- End cap that keeps a free wheel on its fixed axle; it shows on the outside of a small robot, so it should look finished.
- Datum: the axle's end face, 4.98 mm across, with an M3 thread 7.5 mm deep.
- An M3 × 8 cap screw holds the cap. Its head is 5.5 mm across and 3 mm high.
- Just behind the datum is a ball bearing, with up to 0.4 mm of end play. Its inner ring runs from 5 to 6.4 mm diameter and stands still. The outer ring and its 9.2 mm flange turn, level with the inner ring.
- Turning screw heads pass at 6.25 mm radius.
- The track's edge is 10.2 mm beyond the datum; stay inside it.
- Sideways push from the wheel in turns: 12 N.
- 10,000 a year.

The cap must hold the bearing's still ring without rubbing the turning one. A raised land 5.8 mm across and 0.4 mm high does this: it sits on the axle's end and overlaps the inner ring by 0.4 mm all round. The rest of the foot stays 0.4 mm clear even when the wheel has moved fully outward.

It is a round part, turned from 6061-T6 bar in one chucking and anodised blue for looks. The foot is 10.5 mm across, 1 mm inside the passing screw heads. From there it tapers to 7 mm at a height of 4.6 mm, well within the track's edge.

A 5.8 mm counterbore, 2.8 mm deep, takes the screw head, which stands 0.2 mm proud. It leaves a 0.6 mm wall at the top and a 1.8 mm floor, so 6.2 mm of the screw enters the 7.5 mm thread. The push of 12 N is small for that floor.

CAD program (build123d, mm):

```python
"""Small cone."""

from build123d import *

M3_CLOSE = 3.2
AXLE_LAND_D = 5.8
AXLE_LAND = 0.4
SMALL_CONE = (10.5, 7, 4.6, 5.8, 2.8)  # foot, top, height, counterbore and its depth
CONE_RIM = 0.8
UP = (Align.CENTER, Align.CENTER, Align.MIN)
sizes = SMALL_CONE
bore = M3_CLOSE
land = AXLE_LAND

foot, top, height, pocket, depth = sizes
with BuildPart() as cone:
    with BuildSketch(Plane.XZ):
        Polygon((0, land), (foot / 2, land), (foot / 2, land + CONE_RIM), (top / 2, height), (0, height), align=None)
    revolve(axis=Axis.Z)
    if land:
        Cylinder(AXLE_LAND_D / 2, land, align=UP)  # touches only the bearing's inner ring
    with Locations((0, 0, height)):
        CounterBoreHole(bore / 2, pocket / 2, depth)

result = cone.part
```
